A trailing front wheel swivels on this upright spindle, whose datum is the underside of the lower of two 20 x 42 x 12 mm bearings; a 24 mm spacer parts them, and the stack, 48 mm high, must be clamped from above. The stainless fork plate, 8 mm thick with a 16.2 mm hole, has its upper face 6 mm below the datum, and the wheel touches the ground 277 mm below and 72 mm behind the axis. There it takes 450 N upward and 305 N rearward together, in rain and wet grass; a plate 81 mm above the datum limits the height, and the yearly need is 200.

The worst moment is at the lower bearing: 305 N x 0.277 m + 450 N x 0.072 m = 117 N m. A 20 mm round has 785 mm³, so the stress is 149 MPa, below the yield of 304 at a little over 200. The same steel welds to the fork and needs no coating.

Below the bearing the stem widens to 26 mm, which supports the inner ring, and then to 32 mm. This collar rests on the fork plate and gives the weld a wide ring with a 2 mm high edge. The 16 mm spigot beneath it mainly centres the stem, since alone it would be overstressed.

Above the seat a relief leads to an M16 thread, and a lock nut clamps rings and spacer. The end is 70 mm above the datum, 11 mm below the plate. Seat and thread are turned against the tailstock, so that they run true to each other.

CAD program (CadQuery, mm):

```python
"""Stem."""

import cadquery as cq

FORK_Z = 263
CROWN_T = 8
STEM_SEAT = 277
STEM_LENGTH = 48

COLLAR = STEM_SEAT - FORK_Z - CROWN_T
STEM = [(0, -COLLAR - CROWN_T), (7.5, -COLLAR - CROWN_T), (8, 0.5 - COLLAR - CROWN_T), (8, -COLLAR), (16, -COLLAR), (16, -4), (13, -1), (13, 0), (10.005, 0), (10.005, STEM_LENGTH - 1.5), (9.5, STEM_LENGTH - 1),
        (6.7, STEM_LENGTH - 1), (6.7, STEM_LENGTH + 3), (8, STEM_LENGTH + 3), (8, STEM_LENGTH + 20.5), (6.5, STEM_LENGTH + 22), (0, STEM_LENGTH + 22)]

result = cq.Workplane("XZ").polyline(STEM).close().revolve(360, (0, 0, 0), (0, 1, 0))
```
